A ball in a shaft's side locks a screwdriver bit. The sleeve round the shaft keeps the ball down until someone pushes the sleeve back with a finger.

Datum: a shoulder on the shaft, 17 mm across; distances run forward.
- The shaft is 12 mm. The ball, 3.5 mm, is centred at 23.5 mm. Locked, it stays within the shaft's surface; to free the bit it must rise to 6.75 mm from the axis.
- A wire ring, 13 mm outside, has its rear side at 26.5 mm and stops the sleeve in front.
- A spring of 14.6 mm outside bears on the shoulder. It is 15 mm long when locked and may be pressed to 10 mm.
- A housing of 20 mm bore surrounds everything. Its finger window runs from 10 to 42 mm.
- Up to 890 rpm; 12 a year.

The sleeve needs three bores in line: room for the spring, a land over the ball, and room for the ball to rise. That is a turning job. I use 42CrMo4, blackened, because the ball bears on the land at every bit change.

It is 18 mm outside, 1 mm clear of the housing, and 26 mm long. The first 10 mm are bored to 15.2 mm for the spring. The land, 12.1 mm across, runs from 10 to 21.5 mm. The rest is 14 mm, which clears the wire ring and gives the ball 7 mm of radius.

Locked, the land spans 15 to 26.5 mm on the shaft, and so covers the whole ball. Pushed back 5 mm, the sleeve meets the shoulder and the land ends at 21.5 mm. The ball begins at 21.75 mm, so it is free to rise.

The model, in FreeCAD:

```python
"""Chuck sleeve, drawn forward along X from its rear end, which lies 5 in front of the shoulder when locked.

CHUCK_START (the shoulder) and CHUCK_LAND_END (the land's front end when locked) count from a plane 28 behind the shoulder.
"""

import FreeCAD as App
import Part
from FreeCAD import Vector

CHUCK_D = 12
CHUCK_START = 28
CHUCK_SLEEVE_D = 18
CHUCK_SLEEVE_L = 26
CHUCK_TRAVEL = 5
CHUCK_SPRING_L = 15
CHUCK_LAND_END = 54.5


def rod(d, start, end):
    """Cylinder about X of diameter d, from start to end."""
    return Part.makeCylinder(d / 2, end - start, Vector(start, 0, 0), Vector(1, 0, 0))


def rims(piece, *spots):
    """The round edges about X at each (x, diameter)."""
    circles = [e for e in piece.Edges if isinstance(e.Curve, Part.Circle)]
    return [e for e in circles if any((e.Curve.Center - Vector(x, 0, 0)).Length < 1e-4 and abs(2 * e.Curve.Radius - d) < 1e-4 for x, d in spots)]


start = CHUCK_START + CHUCK_TRAVEL
land = (CHUCK_SPRING_L - CHUCK_TRAVEL, CHUCK_LAND_END - start)
sleeve = rod(CHUCK_SLEEVE_D, 0, CHUCK_SLEEVE_L)
sleeve = sleeve.cut(rod(15.2, 0, land[0]))
sleeve = sleeve.cut(rod(CHUCK_D + 0.1, land[0], land[1]))
sleeve = sleeve.cut(rod(14, land[1], CHUCK_SLEEVE_L))
sleeve = sleeve.makeChamfer(0.3, rims(sleeve, (0, CHUCK_SLEEVE_D), (CHUCK_SLEEVE_L, CHUCK_SLEEVE_D), (land[0], CHUCK_D + 0.1)))

result = sleeve
Part.show(result)
```
